A technician pulls this handle to unlatch a cable plug and draw it out, with one finger, among other cables. Datum: cage stop, plug's underside, mid-width; x toward the nose, z up, in mm.
- It is fixed to a steel slider 0.35 thick, lower face z −0.8. The slider's rear bar, x −10 to −7.5, 9.8 wide, has two Ø1.2 holes at y ±1.3; a stem 2.2 wide leads forward from it.
- The head leaves a channel 6.2 wide, z −1.4 to 0.5, open to x −5.8.
- A cable boot leaves the head at x −9 on an axis at z 4.8, Ø8.8 narrowing to Ø7.8 at x −37. The cable hangs down beyond it, so the grip belongs above.
- Travel 3 rearward; pull up to 50 N.
- Nothing below z −1.4.
- 0 to 70 °C; 200,000 a year.

The grip must be above the cable and the slider is below it, so the strap has to pass the boot. It splits into two equal arms round a closed eye, about 9.2 mm wide, which clears the boot by some 0.4 mm a side. Equal arms keep the pull straight.

TPU of 60 Shore D is stiff enough to pull and flexible enough to give way to neighbouring cables. The strap is 1 mm thick and each arm at least 1.8 mm wide, so 50 N gives 25/1.8 = 14 MPa. It is moulded in its curved shape and rises to z 13, where it ends in a ring of 1.5 mm round section, about 16 mm wide.

The root is injected over the slider's bar. Plastic fills the two holes and is sheared at both faces: 50/(4 × 1.13) = 11 MPa. At 5.6 mm wide, the root has 0.3 mm a side in its channel.

CAD program (CadQuery, mm):

```python
"""Pull tab."""

from math import copysign
import cadquery as cq

STEP_X = -10
HEAD_BOTTOM = -1.4
HEAD_W = 13.9
EDGE_R = 0.4
SLIDER_T, SLIDER_Z, BAR_L, KEY_D, KEY_Y = 0.35, -0.8, 2.5, 1.2, 1.3
RAIL_OUT = 4.9
STEM_W = 2.2
RAIL_Z = SLIDER_Z + SLIDER_T / 2  # of the strip's middle
ROOT_X, ROOT_L, ROOT_W, ROOT_TOP = -6.5, 4.3, 5.6, 0.15
STRAP_T, STRAP_R, RING_Z, RING_D = 1, 6.5, 13, 1.5
STRAP = [(STEP_X - 0.5, RAIL_Z), (-20.5, -1.1), (-26, RING_Z), (-40, RING_Z)]
FORK = [(STEP_X - 0.5, 2.7), (-16, 4.7), (-21, 6.3), (-28, 6.4), (-32, 5.2), (-36, 2.8), (-40, 2.4)]
EYE = [(-14.5, 0), (-17, 2.8), (-22, 4.6), (-26, 4.4), (-29.5, 2.5), (-30.5, 0)]
RING = [(-40, 0), (-42.5, 5), (-47.5, 7), (-50.5, 4.5), (-51.3, 0)]


def strip(points, radius, thickness, width):
    """An even strip, bent along (x, z) points."""
    path = [cq.Vector(x, z) for x, z in points]
    normals = []
    for a, b in zip(path, path[1:]):
        run = (b - a).normalized()
        normals.append(cq.Vector(-run.y, run.x))
    miters = [
        (m + n) * (thickness / 2 / (1 + m.dot(n)))
        for m, n in zip(normals[:1] + normals, normals + normals[-1:])
    ]
    left = [p + m for p, m in zip(path, miters)]
    right = [p - m for p, m in zip(path, miters)]

    body = (
        cq.Workplane("XZ", origin=(0, width / 2, 0))
        .polyline([(p.x, p.y) for p in left + right[::-1]])
        .close()
        .extrude(width)
    )
    # the inside of each bend is tighter than the middle, the outside wider
    for i in range(1, len(path) - 1):
        turn = copysign(thickness / 2, normals[i - 1].cross(normals[i]).z)
        for corner, r in ((left[i], radius - turn), (right[i], radius + turn)):
            body = body.edges(cq.selectors.NearestToPointSelector((corner.x, 0, corner.y))).fillet(r)
    return body


def mirrored(points):
    return points + [(x, -y) for x, y in reversed(points) if y]


def make_release_slider():
    """The slider's rear bar and the start of its springy stem, which the tab's root is moulded around."""
    bar_end = STEP_X + BAR_L
    bar = (
        cq.Workplane("XY", origin=(0, 0, SLIDER_Z))
        .moveTo(STEP_X + BAR_L / 2, 0)
        .rect(BAR_L, 2 * RAIL_OUT)
        .pushPoints([(STEP_X + BAR_L / 2, y) for y in (-KEY_Y, KEY_Y)])
        .circle(KEY_D / 2)  # the pull tab's plastic keys through these
        .extrude(SLIDER_T)
    )
    stem = (
        cq.Workplane("XY", origin=(0, 0, SLIDER_Z))
        .moveTo(bar_end + BAR_L / 2, 0)
        .rect(BAR_L, STEM_W)
        .extrude(SLIDER_T)
    )
    return (
        bar.union(stem)
        .edges("|Z")
        .edges(cq.selectors.BoxSelector((bar_end - 0.1, -STEM_W, SLIDER_Z), (bar_end + 0.1, STEM_W, SLIDER_Z + SLIDER_T)))
        .fillet(EDGE_R)
    )


fork = (
    cq.Workplane("XY")
    .moveTo(FORK[0][0], 0)
    .lineTo(*FORK[0])
    .spline(FORK[1:], tangents=[(-1, 0), (-1, 0)], includeCurrent=True)
    .lineTo(FORK[-1][0], 0)
    .close()
    .extrude(2 * RING_Z, both=True)
    .mirror("XZ", union=True)
)
eye = (
    cq.Workplane("XY")
    .spline(mirrored(EYE[::-1]), periodic=True)
    .close()
    .extrude(2 * RING_Z, both=True)
)

ring_line = cq.Workplane("XY", origin=(0, 0, RING_Z)).spline(mirrored(RING), periodic=True).val()
ring = (
    cq.Workplane(cq.Plane(origin=ring_line.startPoint(), xDir=(0, 0, 1), normal=ring_line.tangentAt(0)))
    .circle(RING_D / 2)
    .sweep(ring_line, transition="transformed")
)

root = (
    cq.Workplane("XY", origin=(ROOT_X - ROOT_L / 2, 0, HEAD_BOTTOM))
    .rect(ROOT_L, ROOT_W)
    .extrude(ROOT_TOP - HEAD_BOTTOM)
)

tab = (
    strip(STRAP, STRAP_R, STRAP_T, HEAD_W)
    .intersect(fork)
    .cut(eye)
    .union(ring)
    .union(root)
    .cut(make_release_slider())
)

result = tab
```
